Between a robot gripper's motor and its worm there is one intermediate gear, and this is its small half. It drives a 72-tooth wheel of module 0.5, 4 wide, at 22.25 mm centres. It is driven by a wheel of 6.5 bore and 2.8 width that has to be fixed on it.

It turns on a fixed, hardened 4 mm pin, between a floor at 0 and a ceiling at 7.8. The driven wheel lies from 0.2 to 3.0, and the 72-tooth wheel from 3.3 to 7.3. It carries 0.41 N m at up to 2,400 rpm, in short bursts, both ways, in grease. Make it for 3,000 grippers a year.

The centre distance leaves 17 teeth of module 0.5: 22.25 × 2 / 0.5 − 72. On the 8.5 mm pitch circle 0.41 N m makes 96 N. Over 4 mm of width that is about 160 MPa at the tooth root, so the gear is 42CrMo4, turned, hobbed and hardened.

The teeth are 4.3 long and cover the mating wheel's full width. Below them a hub of 6.52 takes the driven wheel with a 0.02 press, up to a shoulder of 7.2 that sets its height. The shoulder stays just under the tooth roots at 7.25, so the hob runs out over it freely.

The bore is ground to 4.04 and runs straight on the hardened pin. Under the roots 1.6 mm of wall is left, too little for a bush. The piece is 7.6 long, which gives 0.2 mm of end play.

The part in CadQuery (millimetres):

```python
"""Lay pinion. The lay wheel is pressed on its hub up to a shoulder, and the two run on a hardened pin. z = 0 is the lower end of the teeth, 3.3 above the floor."""

import math
import cadquery as cq

SLIP = 0.04
PILOT_PLAY = 0.02
PALM_CEILING = 33
SIDE_PLAY = 0.2
WORM_MODULE = 1.25
FINE_MODULE = 0.3
SPUR_MODULE = 0.5
PINION_TEETH = 17
LAY_PIN = 4
LAY_HUB = 6.5
LAY_FLOOR = 25.2
FINE_Z = 25.4
FINE_W = 2.8
SPUR_Z = 28.5
BACKLASH = {WORM_MODULE: 0.13, SPUR_MODULE: 0.04, FINE_MODULE: 0.03}  # off each gear's teeth


def polar(r, degrees):
    return r * math.cos(math.radians(degrees)), r * math.sin(math.radians(degrees))


def tooth_outline(module, teeth):
    """Involute teeth of 20 degrees, with one on +x."""
    pitch_r, pressure = module * teeth / 2, math.radians(20)
    base, root, tip = pitch_r * math.cos(pressure), pitch_r - 1.25 * module, pitch_r + module
    middle = (base + tip) / 2
    involute = lambda a: math.tan(a) - a
    half = lambda r: math.degrees(math.pi / 2 / teeth - BACKLASH[module] / 2 / pitch_r + involute(pressure) - involute(math.acos(min(base / r, 1))))
    sketch = cq.Workplane("XY").moveTo(*polar(root, half(root) - 360 / teeth))
    for centre in (360 * k / teeth for k in range(teeth)):
        sketch = (
            sketch.lineTo(*polar(root, centre - half(root)))
            .lineTo(*polar(base, centre - half(base)))
            .threePointArc(polar(middle, centre - half(middle)), polar(tip, centre - half(tip)))
            .lineTo(*polar(tip, centre + half(tip)))
            .threePointArc(polar(middle, centre + half(middle)), polar(base, centre + half(base)))
            .lineTo(*polar(root, centre + half(root)))
        )
    return sketch.close()


LAY_HUB_L, LAY_SHOULDER, LAY_W = SPUR_Z - LAY_FLOOR, SPUR_Z - FINE_Z - FINE_W, PALM_CEILING - SIDE_PLAY - SPUR_Z


def lay_pinion_hub():
    bore, hub, shoulder = (LAY_PIN + SLIP) / 2, (LAY_HUB + PILOT_PLAY) / 2, LAY_HUB / 2 + 0.35
    return cq.Workplane("XZ").polyline([
        (bore, -LAY_HUB_L),
        (hub - 0.2, -LAY_HUB_L),
        (hub, -LAY_HUB_L + 0.2),
        (hub, -LAY_SHOULDER),
        (shoulder, -LAY_SHOULDER),
        (shoulder, 0),
        (bore, 0),
    ]).close()


gear = (
    tooth_outline(SPUR_MODULE, PINION_TEETH)
    .extrude(LAY_W)
    .cut(cq.Workplane("XY").circle((LAY_PIN + SLIP) / 2).extrude(LAY_W))
    .union(lay_pinion_hub().revolve(360, (0, 0, 0), (0, 1, 0)))
)

result = gear
```
